We need a removable back for a cart that houses a 500 A welding source. It lets the fan's air out and holds the hose and lead inlets. Measure x from the cart's middle and z from the ground.

The opening runs from x -308 to 308 and z 116 to 685. Behind it, posts have M5 threads at x ±286, z 160.5, 400.5 and 640.5; being welded, they may be 0.5 mm out. The source's rear face, 300 × 480, is centred at x -90, z 356, and wants at least 150 cm² of free opening. Nothing thicker than 12 mm may get in.

Inlets on a line at z 638:
- M12 elbows at x -250, -162 and -80
- an M20 gland at -200 and an M25 gland at 200
- a valve inside, held by M5 screws at -32 and 14

The cart carries 400 V, so the panel is earthed by a lead to an M6 stud, welded to its inner face at x 240, z 450.

300 a year, indoors, roughly handled.

A flat 2 mm sheet of S235, 614 × 567 mm, leaves 1 mm all round in the opening. Laser cutting suits it, since the vent is only more cutting path and needs no tool.

The vent has 17 columns of upright slots, 8 × 52 mm, alternately three and two to a column, with a round hole at each column's ends. 43 slots of 4.0 cm² and 34 holes of 0.5 cm² give 190 cm², centred on the source. The 8 mm width keeps out anything of 12 mm. Columns stand 14 mm apart, so 6 mm of steel remains between slots.

The six post holes are 6.5 mm for M5, a millimetre more than the valve's, which takes up the error of the welded posts. Every edge is broken 0.3 mm on both faces. The earth stud is a bought part and needs no hole, so the program leaves it out; it is welded on before painting, and masked.

CAD program (FreeCAD, mm):

```python
"""Rear panel, drawn flat: x is the brief's x, y is its z, the height from the ground, and z runs from the outer face into the cart."""

import FreeCAD as App
import Part
from FreeCAD import Vector

CLEAR = {2.5: 2.9, 3: 3.4, 4: 4.5, 5: 5.5, 6: 6.6, 8: 9}
CART_WIDE = 620
CASTOR_HIGH = 108
FLOOR_THICK = 8
TOP_Z = 688
TOP_THICK = 3
SHEET = 2
EDGE_BREAK = 0.3  # the cut edges of the cart's outer sheets are brushed off so far on both sides, before bending, welding and coating
FLOOR_Z = CASTOR_HIGH + FLOOR_THICK
HALF = CART_WIDE / 2
SLOT_WIDE, SLOT_LONG, SLOT_COLUMN, SLOT_ROW, SLOT_DOT = 8, 52, 14, 76, 39
REAR_VENT = (-90, 358, 17, 3)
REAR_EDGE_GAP = 22
REAR_PITCH = 240
FITTING_HOLE = 12.2
GLAND_PLAY = 0.2
REAR_ROW_Z, REAR_FITTINGS, REAR_GLANDS = 638, (-250, -162, -80), ((-200, 20), (200, 25))  # inlets for gas, cooling air and blow-out air; feeder lead and return lead
VALVE_X = -9
VALVE_SCREWS = 46
UNDER_TOP = TOP_Z - TOP_THICK


def cut_edges(sheet, thick):
    """All edges of a sheet but those across its thickness."""
    return [edge for edge in sheet.Edges if abs(edge.Length - thick) > 0.001]


REAR_LONG = UNDER_TOP - FLOOR_Z


def vent(middle, height, columns, rows):
    """Staggered slots with a round hole at each end of a column: (slots, holes)."""
    slots, holes = [], []
    for k in range(columns):
        x, count = middle + (k - (columns - 1) / 2) * SLOT_COLUMN, rows - k % 2
        slots += [(x, height + (row - (count - 1) / 2) * SLOT_ROW) for row in range(count)]
        holes += [(x, height + way * ((count - 1) / 2 * SLOT_ROW + SLOT_DOT)) for way in (-1, 1)]
    return slots, holes


def slot_solid():
    """An upright slot, as long as the sheet is thick."""
    r, h = SLOT_WIDE / 2, (SLOT_LONG - SLOT_WIDE) / 2
    outline = [
        Part.LineSegment(Vector(r, -h, 0), Vector(r, h, 0)),
        Part.Arc(Vector(r, h, 0), Vector(0, h + r, 0), Vector(-r, h, 0)),
        Part.LineSegment(Vector(-r, h, 0), Vector(-r, -h, 0)),
        Part.Arc(Vector(-r, -h, 0), Vector(0, -h - r, 0), Vector(r, -h, 0)),
    ]
    return Part.Face(Part.Wire([piece.toShape() for piece in outline])).extrude(Vector(0, 0, SHEET))


def vent_opening(shape):
    """The room of one opening in a panel, with its broken edges."""
    land = Part.makeBox(2 * SLOT_LONG, 2 * SLOT_LONG, SHEET, Vector(-SLOT_LONG, -SLOT_LONG, 0)).cut(shape)
    land = land.makeChamfer(EDGE_BREAK, cut_edges(land, SHEET))
    size = 1.5 * SLOT_LONG
    return Part.makeBox(size, size, SHEET, Vector(-size / 2, -size / 2, 0)).cut(land)


def panel(edge, pattern, holes=()):
    """A flat sheet with a vent; holes are (x, y, diameter)."""
    slots, dots = vent(*pattern)
    slot, dot = vent_opening(slot_solid()), vent_opening(Part.makeCylinder(SLOT_WIDE / 2, SHEET))
    corners = [Vector(x, y, 0) for x, y in edge]
    sheet = Part.Face(Part.makePolygon(corners + corners[:1])).extrude(Vector(0, 0, SHEET))
    sheet = sheet.makeFillet(SHEET, [e for e in sheet.Edges if abs(e.Length - SHEET) < 0.001])
    sheet = sheet.cut([Part.makeCylinder(d / 2, SHEET, Vector(x, y, 0)) for x, y, d in holes])
    sheet = sheet.makeChamfer(EDGE_BREAK, cut_edges(sheet, SHEET))
    openings = [slot.translated(Vector(x, y, 0)) for x, y in slots]
    openings += [dot.translated(Vector(x, y, 0)) for x, y in dots]
    return sheet.cut(openings)


REAR_EDGE = [(x * (HALF - SHEET - 1), z) for x, z in ((-1, FLOOR_Z + 1), (1, FLOOR_Z + 1), (1, UNDER_TOP - 1), (-1, UNDER_TOP - 1))]
REAR_HOLES = [(side * (HALF - SHEET - REAR_EDGE_GAP), FLOOR_Z + REAR_LONG / 2 + k * REAR_PITCH, CLEAR[5] + 1) for side in (-1, 1) for k in (-1, 0, 1)]


def make_rear_panel():
    row = [*((VALVE_X + side * VALVE_SCREWS / 2, CLEAR[5]) for side in (-1, 1)), *((x, FITTING_HOLE) for x in REAR_FITTINGS), *((x, size + GLAND_PLAY) for x, size in REAR_GLANDS)]
    return panel(REAR_EDGE, REAR_VENT, REAR_HOLES + [(x, REAR_ROW_Z, d) for x, d in row])


result = make_rear_panel()
Part.show(result)
```
